Each suspension arm of a tracked robot ends in two cheeks, with a wheel disc outside each. The part to design is the fixed axle that joins the cheeks and carries both discs. All distances are from its middle and apply to both ends.

- Cheeks: inner face at 27 mm, 5 mm thick, with a 12.03 mm hole. They must be held at exactly this spacing.
- A loose spacer fills the room from 32 to 44 mm.
- Wheel bearing: 12 mm bore, from 44 to 59.9 mm. Its inner ring must be clamped and must not turn.
- Worst load: 3.7 kN upward when the suspension bottoms, shared by the two discs. It acts on each disc's tread at 57 mm.
- The discs come off from outside with hand tools, one end at a time.
- Wet, gritty surroundings.
- 720 a year.

One nut at each end should clamp everything on its side. An 18 mm collar, 54 mm long, spaces the cheeks. Outside it a 12 mm journal carries cheek, spacer and bearing, and an M10 thread takes a washer and lock nut. The nut presses the inner ring, spacer and cheek against the collar. The journal stops 0.5 mm inside the bearing's outer face, so the washer bears on the ring and never on the axle.

Each disc pushes with 1.85 kN, 27.5 mm outside the middle of its cheek. That is 51 N m, or about 300 MPa in the 12 mm journal. Cold-drawn C45 bar yields above 400 MPa, while plain mild steel would bend.

The axle is turned from bar and threaded at both ends, with a 7.7 mm relief where each thread meets its journal. Zinc plating protects it. Since the ends are alike, it fits either way round.

The model, in CadQuery:

```python
"""Arm axle."""

import cadquery as cq

EDGE = 0.5  # lead-in chamfers
DISC_ZERO = 48
SEAT_Z = -4
WHEEL_BEARING = (12, 18.4, 32, 15.9)  # 3201, whose two rows bear the track's sideways push on the wheel's rim: bore, inner ring, outside, width
AXLE_END, AXLE_COLLAR, AXLE_THREAD, RELIEF_D, RELIEF_LONG = 75, 18, 10, 7.7, 3
BEARING_IN = DISC_ZERO + SEAT_Z
BEARING_OUT = BEARING_IN + WHEEL_BEARING[3]
PLATE, PLATE_IN, END_PLAY = 5, 34, 0.5
BUSH_FLANGE = 1.5
ARM_IN = PLATE_IN - END_PLAY - BUSH_FLANGE - PLATE


def axle_end():
    """One end of an axle from its tip to its journal, as (radius, distance from the middle)."""
    journal, thread, step = WHEEL_BEARING[0] / 2, AXLE_THREAD / 2, BEARING_OUT - EDGE
    return [(thread - 1, AXLE_END), (thread, AXLE_END - 1), (thread, step + RELIEF_LONG), (RELIEF_D / 2, step + RELIEF_LONG), (RELIEF_D / 2, step),
            (journal - EDGE, step), (journal, step - EDGE)]


def axle_collar(half):
    return [(WHEEL_BEARING[0] / 2, half), (AXLE_COLLAR / 2, half)]


half = ARM_IN
upper = [(0, AXLE_END), *axle_end(), *axle_collar(half)]
lower = [(r, -z) for r, z in reversed(upper)]

result = cq.Workplane("XZ").polyline(upper + lower).close().revolve(360, (0, 0), (0, 1))
```
